A small rocker in each finger of a hand trainer turns on a shaft that crosses two aluminium side plates. The shaft needs a dry bearing.

- The plates are 1.5 mm thick and 8.8 mm apart over their outer faces, with aligned 6.5 mm holes.
- The steel shaft is 4.9 mm across. It has a 10 mm collar at one end and a 7 mm arm hub at the other, with 9.4 mm between their inner faces. Neither may rub on the plates.
- Links pull on the shaft outside the plates: 24 N at 7.75 mm from the middle on one side, 19 N at 5.65 mm on the other.
- The motion is a slow swing of about 85°, without lubrication.

The yearly need is 400.

Acetal runs dry on steel, and a turned bush suits 400 a year. One long bush goes through both plates instead of a short one in each, so the shaft runs in a single straight bore.

The links' pull is worst at the collar's end. Taken at the middles of the plates, 7.3 mm apart, it is (24 x 11.4 + 19 x 2) / 7.3 = 43 N. If only 1.5 mm of length bears there, the pressure is 43 / (4.9 x 1.5) = 6 MPa, which acetal takes at this slow swing.

The body is 6.54 mm across for a press fit in the 6.5 mm holes, with a 0.2 mm chamfer to start it. The bore is 5 mm, 0.1 mm over the shaft.

A flange 7.5 mm across and 0.3 mm thick keeps the arm's hub off one plate. The other end stands 0.2 mm proud to keep the collar off. The overall length of 9.3 mm leaves 0.1 mm of end play.

The part in FreeCAD (millimetres):

```python
"""Hub bush."""

import FreeCAD as App
import Part
from FreeCAD import Vector

ROLLER_W = 4
THRUST_T = 0.6
THRUST_HUB = 0.3
CHEEK_T = 1.5
CHEEK_GAP = ROLLER_W + 2 * (THRUST_T + THRUST_HUB)
CHEEK_OUT = CHEEK_GAP / 2 + CHEEK_T
BUSH_GRIP = 0.04
BUSH_LEAD = 0.2
FLANGE_T = 0.3
HUB_D = 6.5
HUB_BORE = 5
HUB_PROUD = 0.2
HUB_FLANGE_D = 7.5
diameter = HUB_D
length = 2 * CHEEK_OUT + HUB_PROUD
bore = HUB_BORE
flange_d = HUB_FLANGE_D
flange_t = FLANGE_T

body = Part.makeCylinder((diameter + BUSH_GRIP) / 2, length)
top_edges = [e for e in body.Edges if e.CenterOfMass.z > length - 0.001]
body = body.makeChamfer(BUSH_LEAD, top_edges)
flange = Part.makeCylinder(flange_d / 2, flange_t, Vector(0, 0, -flange_t))
hole = Part.makeCylinder(bore / 2, length + flange_t + 2, Vector(0, 0, -flange_t - 1))

result = body.fuse(flange).cut(hole).removeSplitter()
Part.show(result)
```
